- Holds things 82 mm away from a plate in a fogging robot. One design serves three places:
  - four hang the fog chamber below the tank shelf, about 20 N each;
  - three carry the mast's collar above the top plate;
  - two carry the lid and filler.
- Worst case is the collar: a push on the mast brings 50 N sideways to each post's free end.
- At every place an M4 screw comes from each side, through holes of 4.5 mm. Screws reach 8 to 11 mm past the joint.
- Disinfectant mist.
- 2700 a year, nine in each robot.

Because all three places share one distance, one part covers them: a plain round bar, 82 mm long, with a thread in each end.

The sideways push decides the diameter. 50 N x 82 mm = 4.1 N·m at the foot, which in a 12 mm bar of 6061 gives 4100 / 170 mm³ = 24 MPa. The joint matters more than the bar: its end face has to stay flat on the plate, and 12 mm gives the M4 screw a broad foot to clamp.

The threads are 14 mm deep, so the longest screw doesn't bottom. Bright bar is turned to length, chamfered by 0.5 mm and tapped. Aluminium stands the mist without plating.

The model, in CadQuery:

```python
"""Spacer post."""

import cadquery as cq

SPACER_D = 12
SPACER_L = 82

THREAD_DEPTH = {4: 14, 6: 18}
d = SPACER_D
length = SPACER_L
thread = 4


def tapped(body, face, d, depth):
    """Blind threads, with their tap drill running on below."""
    core = {3: 2.5, 4: 3.3, 5: 4.2, 6: 5}[d]
    return (
        body.faces(face)
        .workplane(origin=(0, 0, 0))
        .cboreHole(core, d, depth, depth + d)
    )


pillar = cq.Workplane("XY").circle(d / 2).extrude(length).edges("%CIRCLE").chamfer(0.5)
for end in (">Z", "<Z"):
    pillar = tapped(pillar, end, thread, THREAD_DEPTH[thread])

result = pillar
```
